Every track roller of a crawler turns on a live shaft, and this hub holds the shaft's bearings in the frame. It crosses a steel box beam 60 mm wide or, for the upper rollers, a 20 mm plate, and is welded there at its middle. From that middle, the shaft's shoulders put the inner faces of two 25 × 62 × 17 mm ball bearings at 54 mm to each side; outside each bearing comes a 35 × 62 × 7 mm lip seal. The roller's wheels turn round the hub's ends: their bosses begin at 82 mm, and their rims leave 139 mm inside. A bump loads one roller with 4.5 kN, in mud and water. With 4,000 needed a year, the hub should need no machining after welding.

Welding pulls a bored tube out of round, so the shape keeps the heat away from the seats. The hub is turned to size from thick S355 tube, which welds readily. The bearing seats begin 24 mm outside the 60 mm beam.

The outside is 73 mm all along. In the middle the bore is 55 mm, which leaves a 9 mm wall under the welds; at the seats it opens to 62 mm, with 5.5 mm of wall. Shared by both wheels, a bump puts 2.3 kN on each seat, or 2,300 / (62 × 17) = 2.2 MPa.

Each seat's shoulder lies at 53.75 mm, 0.25 mm inside the bearing. The outer rings therefore float a little, and tightening the shaft's nuts never clamps through the balls. Bearing and seal share one 62 mm bore, cut in a single pass. The hub ends at 79 mm, flush with the seals and 3 mm from the wheels' bosses.

CAD program (FreeCAD, mm):

```python
"""Roller hub."""

import FreeCAD as App
import Part
from FreeCAD import Vector

HUB_D, HUB_ID, HUB_Y, ROLLER_SEAT = 73, 55, 79, 54  # the seats stand well clear of the welds on the beam
HUB_BORE = 62
HUB_FLOAT = 0.25
edge = 0.8

shoulder = ROLLER_SEAT - HUB_FLOAT

# Half section (r, z)
profile = [
    (HUB_D / 2 - edge, -HUB_Y),
    (HUB_D / 2, -HUB_Y + edge),
    (HUB_D / 2, HUB_Y - edge),
    (HUB_D / 2 - edge, HUB_Y),
    (HUB_BORE / 2 + edge, HUB_Y),
    (HUB_BORE / 2, HUB_Y - edge),
    (HUB_BORE / 2, shoulder),
    (HUB_ID / 2, shoulder),
    (HUB_ID / 2, -shoulder),
    (HUB_BORE / 2, -shoulder),
    (HUB_BORE / 2, -HUB_Y + edge),
    (HUB_BORE / 2 + edge, -HUB_Y),
]

points = [Vector(r, 0, z) for r, z in profile]
face = Part.Face(Part.makePolygon(points + points[:1]))

result = face.revolve(Vector(0, 0, 0), Vector(0, 0, 1), 360)
Part.show(result)
```
